Bearing for the free end of a tilting camera head that works wet, in fresh and salt water, without grease.

- The head's aluminium end cap has a blind bore, 16 mm across and 15 mm deep from its face (the datum).
- A fixed stainless journal, 11.85 mm across, reaches 12 mm into that bore. Its shoulder, 15 mm across, stands 3.5 mm off the face.
- The two metals must not touch.
- Load: half the head's weight, about 15 N. Motion: ±90° at 36° a second, now and then.
- The head's other end fixes it lengthwise, so this end must float.
- Yearly need: 40.

Slow, light and wet motion suits a plain plastic bearing. I turn it from acetal rod, which runs on stainless without grease and keeps it apart from the aluminium.

The bore is 12 mm, which leaves 0.15 mm of play on the journal. The journal bears over 14 mm, so the pressure is 15 / (12 × 14) = 0.09 MPa, next to nothing. The body is 15.9 mm across, a loose fit in the cap, with room to swell in water.

It goes 14 mm into the 15 mm bore, so it rests on its flange and not on the bottom. The flange is 22 mm across, wider than the journal's shoulder, and 2 mm thick. In the 3.5 mm gap that leaves 1.5 mm of end play, which lets this end float as asked.

The model, in CadQuery:

```python
"""Pivot bush."""

import cadquery as cq

JOURNAL_D = 12
BUSH_D = 16
BUSH_L = 14
BUSH_FLANGE = 2

result = (
    cq.Workplane("XY")
    .circle((BUSH_D - 0.1) / 2)
    .extrude(-BUSH_L)
    .faces("<Z")
    .edges()
    .chamfer(0.5)
    .faces(">Z")
    .workplane()
    .circle(22 / 2)
    .extrude(BUSH_FLANGE)
    .faces(">Z")
    .workplane()
    .hole(JOURNAL_D)
)
```
